The drive wheel of a pallet truck hangs from a turntable by one upright plate, the yoke, which stands to one side of the wheel. Two braces must stiffen that corner.

Datum in mm: turntable underside, steering axis; y runs along the wheel's axle.
- Turntable: disc of 240 diameter, 15 thick.
- Yoke: 20 thick, inner face at y = 62, 170 wide at the top and 190 wide 50 below it.
- Load on the corner: 4.5 kN sideways at the floor, 480 below, with 6.5 kN upward at y = 0.
- The motor's flange fills the yoke's inner face from 53 below the turntable downward, 180 wide. Its terminal box lies within 42 of the middle and reaches up to 29 below the turntable.
- Screw heads under the turntable reach 54 from the axis.
- Turntable and yoke are S355. 80 pieces a year.

Side force and wheel load together bend the corner with 4.5 × 0.48 + 6.5 × 0.072 = 2.6 kNm. The yoke alone, 170 × 20 mm, would see about 230 MPa right at its weld. Two 10 mm fins run 130 mm along the turntable, but their shallow ends carry little. Counting only as much of their length as they are deep, 50 mm, less a 12 mm bevel at the corner, they double the section modulus to about 24,000 mm³, and the stress at the weld falls to about 110 MPa. Just below the fins the bare yoke still sees about 190 MPa, which S355 bears.

The fins can be long but not deep. They reach 50 mm down the yoke, which leaves 3 mm above the motor's flange, and taper to 10 mm at the far end. Those 3 mm have no room for a weld, so the fins are welded to the yoke along their two sides only, not round the foot. Set 70 mm either side of the axis, they pass outside the terminal box and 11 mm clear of the screw heads.

S355 matches the plates they are welded to. The six-sided outline is laser-cut and needs no machining. A square corner would land on the fillet weld between yoke and turntable, and the fin couldn't seat over it. The bevel of 12 × 12 mm clears a weld with legs of up to 10 mm, and leaves 38 mm of the fin's edge to weld to the yoke.

The part in FreeCAD (millimetres):

```python
"""Yoke gusset. Origin in its middle plane, in the corner between the yoke's inner face and the turntable's underside: 62 along y from the steering axis."""

import FreeCAD as App
import Part
from FreeCAD import Vector

PLATE_T = 10
WELD_BEVEL = 12  # clears the fillet weld between yoke and turntable


def make_yoke_gusset():
    corners = [(0, -WELD_BEVEL), (-WELD_BEVEL, 0), (-130, 0), (-130, -10), (-12, -50), (0, -50)]
    points = [Vector(-PLATE_T / 2, y, z) for y, z in corners]
    outline = Part.makePolygon(points + points[:1])
    return Part.Face(outline).extrude(Vector(PLATE_T, 0, 0))


result = make_yoke_gusset()
Part.show(result)
```
